- Drives a robot's carriage along a fixed rack.
- Rack: module 2, 20 degrees, 24 mm high. Its upper edge is 51 mm below the gearbox's flange.
- Gearbox shaft, pointing down: 20 mm diameter, with a 6 mm wide key, 28 mm long, that stands 2.5 mm out of it. Its collar ends 29 mm below the flange, the shaft itself 72 mm. A retaining disc clamps the pinion against the collar, so the pinion must end just beyond the shaft.
- Between flange and rack the pinion passes a slot 52 mm wide in the carriage plate.
- The rack stands on a bar, whose upper face is 75 mm below the flange and whose edge is 37 mm from the pinion's axis.
- Speed: 2 m/s at 600 rpm. Peak force at the teeth: 1,410 N, reversing, round the clock, with oiled teeth.
- 150 a year.

600 rpm is 10 turns a second, so one turn must cover 200 mm. With module 2 that takes 32 teeth: 201 mm. With 31 it would be 195 mm, too slow.

The pinion is 44 mm long, from the collar to 1 mm past the shaft's end, so the disc clamps it. It then ends 2 mm above the bar's face, and its teeth, 68 mm across, clear the bar's edge by 3 mm. The teeth take the lower 22 mm, level with the rack. Above them a 40 mm hub passes the slot with 6 mm a side.

Peak torque is 1,410 N x 32 mm = 45 N m. On the key's straight 22 mm, which stands 2.5 mm out of the shaft, that presses with 82 N/mm².

C45 is turned, hobbed and broached. The teeth are then induction-hardened for constant reversing, and the bore is ground last, so that it runs true after hardening.

CAD program (build123d, mm):

```python
"""Traverse pinion, drawn upside down: z = 0 is its upper end, at the gearbox's collar, and z points down to the teeth."""

import math
from build123d import *

Z = Vector(0, 0, 1)
UP = (Align.CENTER, Align.CENTER, Align.MIN)
DOWN = (Align.CENTER, Align.CENTER, Align.MAX)
LEAD_IN = 0.5
MODULE = 2
TOOTH_PITCH = math.pi * MODULE
BACKLASH = 0.15
PINION_TEETH, PINION_W, PINION_HUB_D, PINION_L = 32, 22, 40, 44
GEARBOX_SHAFT = 20
SHAFT_KEY = (6, 28, 3.5, 2.8)  # DIN 6885: width, length, depth in the shaft and in the hub


def frame(origin, z, x=None):
    return Plane(origin=origin, x_dir=x, z_dir=z).location


def spots(way, points):
    """Places on a face that looks along way."""
    return [frame(point, way) for point in points]


def under(points, z=0):
    return spots(-Z, [(x, y, z) for x, y in points])


def drill(places, diameter, depth):
    with Locations(*places):
        Cylinder(diameter / 2, depth, align=DOWN, mode=Mode.SUBTRACT)


def funnel(places, diameter, depth):
    with Locations(*places):
        Cone(diameter / 2, diameter / 2 + depth, depth, align=DOWN, mode=Mode.SUBTRACT)


def seat(places, diameter, depth):
    """An H7 bore with a lead-in."""
    drill(places, diameter, depth)
    funnel(places, diameter, LEAD_IN)


def block(xs, ys, zs, mode=Mode.ADD):
    with Locations([tuple(sum(span) / 2 for span in (xs, ys, zs))]):
        Box(*(abs(span[1] - span[0]) for span in (xs, ys, zs)), mode=mode)


def rod(diameter, start, end, at=Location(), mode=Mode.ADD):
    with Locations(at * Pos(0, 0, min(start, end))):
        Cylinder(diameter / 2, abs(end - start), align=UP, mode=mode)


def gear(teeth, phase=0):
    """Involute teeth of 20 degrees in the running sketch; a tooth points along x, turned by phase."""
    pitch_r = MODULE * teeth / 2
    base, tip, root = pitch_r * math.cos(math.radians(20)), pitch_r + MODULE, pitch_r - 1.25 * MODULE
    involute = lambda r: math.tan(math.acos(base / r)) - math.acos(base / r)
    half = lambda r: (TOOTH_PITCH / 2 - BACKLASH) / (2 * pitch_r) + involute(pitch_r) - involute(max(r, base))
    point = lambda r, a: Vector(r * math.cos(a), r * math.sin(a))
    low = max(base, root)
    radii = [low + (tip - low) * (k / 4) ** 1.5 for k in range(5)]
    edges = []
    for k in range(teeth):
        a, step = math.radians(phase) + 2 * math.pi * k / teeth, 2 * math.pi / teeth
        edges += [Edge.make_spline([point(r, a + side * half(r)) for r in radii]) for side in (-1, 1)]
        edges.append(Edge.make_three_point_arc(point(tip, a - half(tip)), point(tip, a), point(tip, a + half(tip))))
        edges.append(Edge.make_three_point_arc(point(root, a + half(root)), point(root, a + step / 2), point(root, a + step - half(root))))
        if low > root:
            edges += [Edge.make_line(point(root, a + side * half(root)), point(low, a + side * half(low))) for side in (-1, 1)]
    add(Face(Wire(edges)))


with BuildPart() as pinion:
    with BuildSketch(Plane.XY.offset(PINION_L - PINION_W)):
        gear(PINION_TEETH)
    extrude(amount=PINION_W)
    rod(PINION_HUB_D, 0, PINION_L - PINION_W)
    seat(under([(0, 0)]), GEARBOX_SHAFT, PINION_L)
    block((0, GEARBOX_SHAFT / 2 + SHAFT_KEY[3]), (-SHAFT_KEY[0] / 2, SHAFT_KEY[0] / 2), (0, PINION_L), Mode.SUBTRACT)

result = pinion.part
```
